A heavy ring-shaped transformer stands on a 1 mm steel base and is held by one central M8 bolt, tightened to 700 N, whose 13 mm hexagon head pulls from below; this part must spread that pull so that the thin base doesn't dish. The transformer rests on a rubber ring, 55 inside and 104 outside, on top of a round seat that is raised 3 mm and so leaves a flat hollow 130 across and 3 deep underneath, where the part goes. Cooling air enters through eight 9 mm holes in the seat, on a 36 mm circle round the bolt, which must stay open, and nothing but the bolt's head may stand below the base; one is needed per unit, 10,000 a year.

The head pulls at 6.5 mm radius and the rubber starts only at 27.5, so the part works as a plate in bending. A disc 70 across reaches 7.5 mm under the rubber all round.

It is 3 thick, which fills the hollow flush. The winding is rounded toward its bore and presses the rubber only further out, so I take the lever to the disc's rim: 700 x (35 - 6.5) = 19,950 N mm acts on 41 mm of circumference at the head's edge. That makes about 330 MPa, counted safely as separate strips. S355 holds it; at 2 mm thick it would be over 700 MPa.

The centre hole is 9, for the M8 bolt. Eight 9 mm holes on the 36 circle line up with those in the seat. Between them 41 mm of steel is left, at a lower bending moment.

It is pierced and blanked in one stroke, so the holes stay true to each other. Spot welds to the base then keep them in line.

The model, in FreeCAD:

```python
"""Seat disc."""

import math

import FreeCAD as App
import Part
from FreeCAD import Vector

CLEAR = {3: 3.4, 4: 4.5, 5: 5.5, 8: 9}
SEAT_DISC_D, SEAT_DISC_T = 70, 3
AIR_HOLE_D, AIR_HOLE_R, AIR_HOLE_COUNT = 9, 18, 8  # in line with those in the seat: cooling air passes up through the transformer's ring
AIR_HOLES = [
    (AIR_HOLE_R * math.cos(2 * math.pi * i / AIR_HOLE_COUNT), AIR_HOLE_R * math.sin(2 * math.pi * i / AIR_HOLE_COUNT))
    for i in range(AIR_HOLE_COUNT)
]

disc = Part.makeCylinder(SEAT_DISC_D / 2, SEAT_DISC_T)
disc = disc.cut(Part.makeCylinder(CLEAR[8] / 2, SEAT_DISC_T + 2, Vector(0, 0, -1)))
for x, y in AIR_HOLES:
    disc = disc.cut(Part.makeCylinder(AIR_HOLE_D / 2, SEAT_DISC_T + 2, Vector(x, y, -1)))

result = disc
Part.show(result)
```
